- Job: close a wound stator slot toward the rotor and keep the slot's two coils apart. They belong to different phases, up to 311 V peak.
- Radii from the motor's axis: the liner's two lips face outward at 39.75; the liner's floor is at 50.75.
- Between the liner's sides the slot is 10.4 wide at the lips. The mouth between the lips is 3.5 wide.
- The coils start at radius 40.6, with a 2.5 mm lane between them.
- The liner is 85 long. Beyond each end there is 6 mm of free length.
- It slides in from one end, past wound wire, and is then varnished in.
- About 115 °C in rated running.
- 36,000 a year.

One tee-shaped piece does both jobs: its bar shuts the mouth and its stem parts the phases. At 36,000 a year it is moulded, because an extruded strip would still need its ends shaped. Glass-filled PA6 keeps the thin section stiff when warm.

The bar is 9.8 mm wide and 0.8 mm thick. It overlaps each lip by 3.15 mm and stays just under the coils, which start 0.85 mm above the lips. The stem reaches 10.8 mm above the lips and stops 0.2 mm short of the liner's floor. It narrows from 1.1 to 0.85 mm, which is its draft and also fits easily in the 2.5 mm lane.

The wedge is 95 mm long, so it stands 5 mm past the liner at each end, where the coils turn and phases come close. Sloping, rounded ends lead it in without catching the enamel.

The model, in CadQuery:

```python
"""Slot wedge. A tee: its bar laps both lips of the liner by 3 mm, and its stem stands between the slot's two phases.

z = 0 is the bar's underside, which lies on the lips at radius 39.75; z points away from the motor's axis.
The length runs along y, with y = 0 at its middle.
"""

import cadquery as cq

STACK_L = 80
INSULATOR_T = 2.5
WEDGE_T = 0.8
WEDGE_W = 9.8
WEDGE_PAST = 5
SEPARATOR_T, SEPARATOR_TIP, SEPARATOR_H = 1.1, 0.85, 10.8
WOUND_L = STACK_L + 2 * INSULATOR_T

half = [(WEDGE_W / 2, 0), (WEDGE_W / 2, WEDGE_T), (SEPARATOR_T / 2, WEDGE_T), (SEPARATOR_TIP / 2, SEPARATOR_H)]
end = WOUND_L / 2 + WEDGE_PAST

stem_roots = cq.selectors.BoxSelector(
    (-SEPARATOR_T, -1, WEDGE_T / 2), (SEPARATOR_T, 1, WEDGE_T * 1.5)
)
tee = (
    cq.Workplane("XZ")
    .polyline(half + [(-u, v) for u, v in half[::-1]])
    .close()
    .extrude(end, both=True)
    .edges("|Y")
    .edges(stem_roots)
    .fillet(0.4)
)

# Sloping and rounded ends lead it into the slot
side = (
    cq.Workplane("YZ")
    .polyline([(-end, 0), (end, 0), (end, WEDGE_T), (end - 2, SEPARATOR_H), (2 - end, SEPARATOR_H), (-end, WEDGE_T)])
    .close()
    .extrude(WEDGE_W, both=True)
    .edges("|X")
    .edges(">Z")
    .fillet(1)
)

result = tee.intersect(side).edges("|Z").fillet(2)
```
